The pressure relief valve of an outdoor transformer needs a hood that holds its spring, guides its disc and aims the blast. Heights are from the shoulder of the valve body.
- Body: thread M40 x 1 up to 7 mm; seat at 9 mm, round a 22 mm port.
- Disc: 30 mm across, top at 14 mm. Its 12 mm hub ends at 22 mm and must stop after 5 mm of lift.
- Spring: 16 mm outside, on the disc. It gives 6 N when 13 mm long.
- Disc stem: 7.9 mm, up to 54 mm. A grip groove from 48 to 52 mm stays within reach.
- A transport cap, 26 mm across and threaded M16 x 1.5 inside, rests on the stem's top and reaches down to 38 mm.
- Seen from above, with 0° to the tank's right, terminals lie between 1° and 69°. Blow over the left end, at 180°.
- Rain must not stand round the seat.
- 600 a year.

One turned piece of 6061 aluminium, painted against the weather, does all three jobs.

- **Ceiling at 27 mm.** This gives the spring its 13 mm, and stops the hub after 5 mm of lift.
- **Nose.** An 8 mm bore guides the stem over 20 mm. It is masked for painting, as are both threads: a coat of 0.06 mm would take 0.12 mm from the bore, and the stem has only 0.1 mm of play. The nose ends at 47 mm, just under the grip groove, and its M16 x 1.5 thread takes the transport cap.
- **Vent.** A single opening, 28 x 12 mm, faces 150°, which is 81° away from the nearest terminal. Its 325 mm² is slightly less than the 3.14 x 22 x 5 = 346 mm² that opens under the disc.
- **Drain.** A 2 mm hole between 7 and 9 mm lets rain out below the level of the seat.

The wall is 5.5 mm thick round the chamber and the roof 6 mm. As the hood screws down to a shoulder, the start of its thread must be timed to the vent. The body is itself screwed down onto a gasket, so its own thread starts at a different angle on each tank. Make the hoods with six thread starts, 60° apart, and fit the one whose vent faces nearest to 150°: it is at most 30° off, and so at least 81 - 30 = 51° away from the nearest terminal. Check this once the hood is tight.

The part in CadQuery (millimetres):

```python
"""Relief hood. Its z counts from the top of the tank's cover: the valve body's shoulder is at z = 281."""

from math import copysign, cos, radians, sin
import cadquery as cq

EDGE = 0.5


class Thread:
    def __init__(self, male, d, pitch, root, tip, relief=False):
        self.male, self.d, self.pitch = male, d, pitch
        self.root, self.tip, self.relief = root, tip, relief


MALE, FEMALE = True, False
UNDERCUT, INNER_UNDERCUT, UNDERCUT_W = {0.7: 0.55, 1: 0.8, 1.5: 1.15, 1.75: 1.3, 2: 1.5, 2.5: 1.8}, 0.25, {1: 2, 1.5: 4, 2: 4}
WINDOW_R = 3.5
HOOD_Z = 281
HOOD_D = 50
HOOD_TOP_Z = 314
HOOD_R = 12
SEAT_Z = 290
SEAT_H = 2
DISC_GUIDE = 8
HOOD_CEILING_Z = 308
HOOD_THREAD = Thread(FEMALE, 40, 1, SEAT_Z, HOOD_Z)
VENT_SIZE, VENT_Z, VENT_ANGLE = (28, 12), SEAT_Z + 7, 150  # blows over the tank's end, away from the terminals
WEEP_D, WEEP_Z, WEEP_ANGLE = 2, SEAT_Z - SEAT_H / 2, 90  # drains rain from round the seat
HOOD_NOSE_THREAD = Thread(MALE, 16, 1.5, HOOD_TOP_Z, 328, True)


def polar(radius, angle):
    return radius * cos(radians(angle)), radius * sin(radians(angle))


def outline(points):
    """A closed outline through (u, v) points; a third number rounds that corner."""
    corners = [p[:2] for p in points]
    sketch = cq.Sketch().polygon([*corners, corners[0]])
    for u, v, radius in [p for p in points if len(p) == 3]:
        sketch = sketch.reset().vertices(cq.selectors.NearestToPointSelector((u, v, 0))).fillet(radius)
    return sketch.reset()


def full_turns_from(thread):
    return thread.root + copysign(UNDERCUT_W[thread.pitch], thread.tip - thread.root) if thread.relief else thread.root


def threaded(thread):
    """Outline points of a thread from its root to its tip: relief groove or run-out, crest, lead-in."""
    root, tip = thread.root, thread.tip
    r, way = thread.d / 2, copysign(1, tip - root)
    undercut = UNDERCUT[thread.pitch]
    lead, groove = (-undercut, -undercut) if thread.male else (EDGE, INNER_UNDERCUT)
    edge = full_turns_from(thread)
    start = [(r + groove, root), (r + groove, edge), (r, edge)] if thread.relief else [(r, root)]
    return [*start, (r, tip - way * abs(lead)), (r + lead, tip)]


def core_r(thread):
    """The radius of the hole that an inside thread is cut in."""
    return (thread.d - thread.pitch) / 2


def radial(angle, z):
    """An upright plane through the axis that looks out at that angle."""
    return cq.Plane(origin=(0, 0, z), xDir=(*polar(1, angle + 90), 0), normal=(*polar(1, angle), 0))


r, room, guide = HOOD_D / 2, core_r(HOOD_THREAD), DISC_GUIDE / 2
profile = outline([*threaded(HOOD_THREAD), (r, HOOD_Z), (r, HOOD_TOP_Z, HOOD_R), *threaded(HOOD_NOSE_THREAD), (guide, HOOD_NOSE_THREAD.tip),
                   (guide, HOOD_CEILING_Z), (room, HOOD_CEILING_Z, 5), (room, HOOD_THREAD.root)])
hood = cq.Workplane("XZ").placeSketch(profile).revolve(360, (0, 0, 0), (0, 1, 0))

window = cq.Sketch().rect(*VENT_SIZE).vertices().fillet(WINDOW_R).reset()
vent = cq.Workplane(radial(VENT_ANGLE, VENT_Z)).placeSketch(window).extrude(r)
weep = cq.Workplane(radial(WEEP_ANGLE, WEEP_Z)).circle(WEEP_D / 2).extrude(r)

result = hood.cut(vent).cut(weep)
```
